- Shields the slot in a robot's elbow cover beside the turning hub, and carries the index for a zero scale. A guard, not a seal. 1,000 a year.
- Datum: elbow axis; x runs backward, z up.
- Hub: 136 mm across, turns through the plate.
- Slot: reaches 87 mm behind the axis, and forward to the cover's seam at x = −125; above and below the axis it reaches about 88 mm, widening to 91 mm at the seam.
- Fixing: clamped under a steel block by three M10 screws at (−148, 84), (−148, 176) and (−200, 84). The block's outline runs up to z = 190 and forward to x = −215.
- Scale: on the other arm, 4 mm behind the plate; the index must end at (30, −122).
- Light knocks, dust, oil mist.

It is a flat guard with one precise point, so it is laser cut from 3 mm steel sheet. The cut places the index true to the screw holes. These are 11 mm wide, though, and the 0.5 mm of play round each M10 screw lets the tip swing about 3 mm to either side. So the elbow is held at its measured zero, and the index is set to the zero line of the scale, before the screws are tightened. It is deburred, since hands come near it, and painted.

The hole round the hub is 145 mm and leaves 4.5 mm all round, enough for paint and tolerance. The outline stands about 8 mm past the slot at the rear corners and leaves at most 3 mm of it bare along the lower edge, which is close enough for a guard.

The index is a tongue that grows out of the lower edge and narrows to a tip of 0.5 mm radius, so it reads like a needle. At its root it is about 40 mm wide, so a knock does not bend it. Toward the screws the plate takes the outline of the block, which clamps it flat with the same three M10 screws.

The model, in CadQuery:

```python
"""Side plate, drawn flat with the elbow axis as its origin: x runs backward and y runs down, so a height z in the brief is -y here. It rises toward the scale."""

import math
import cadquery as cq

ARM_LENGTH = 700
THREAD = {10: (1.5, 11, 18, 16, 8)}
ELBOW_HUB_PAD = 136
MARK_AT = (30, 556)
MARK = (48, 44, 2)
SIDE_PLATE_T = 3
STOP_BLOCK_SCREWS = ((-148, 84), (-148, 176), (-200, 84))
STOP_BLOCK = [(-90, 70, 17), (-90, 102, 17), (-138, 190, 12), (-158, 190, 12), (-215, 92, 12), (-215, 70, 12)]
INDEX_TIP = MARK_AT[0], MARK_AT[1] + MARK[1] / 2 - ARM_LENGTH  # the tongue of the side plate, which the scale on the lower arm is read by
SIDE_PLATE = [(-215, 70, 12), (-134, 30, 6), (-134, -88, 6), (10, -88, 6), (*INDEX_TIP, 0.5), (52, -76, 6), (90, -38, 6), (90, 38, 6), (38, 90, 6), (-84, 90, 6),
              *STOP_BLOCK[2:5]]


def from_far(points):
    """Points (x, z) as they lie on a plane that looks along +y."""
    return [(p[0], -p[1], *p[2:]) for p in points]


SIDE_PLATE_BAY = ELBOW_HUB_PAD + 9

corners = from_far(SIDE_PLATE)

plate = (
    cq.Workplane("XY")
    .polyline([(x, y) for x, y, _ in corners])
    .close()
    .pushPoints([(0, 0)])
    .circle(SIDE_PLATE_BAY / 2)
    .pushPoints(from_far(STOP_BLOCK_SCREWS))
    .circle(THREAD[10][1] / 2)
    .extrude(SIDE_PLATE_T)
)

for radius in (12, 6, 0.5):
    places = [(x, y) for x, y, r in corners if r == radius]
    plate = (
        plate.edges("|Z")
        .filter(lambda e: any(math.dist((e.Center().x, e.Center().y), place) < 0.001 for place in places))
        .fillet(radius)
    )

result = plate
```
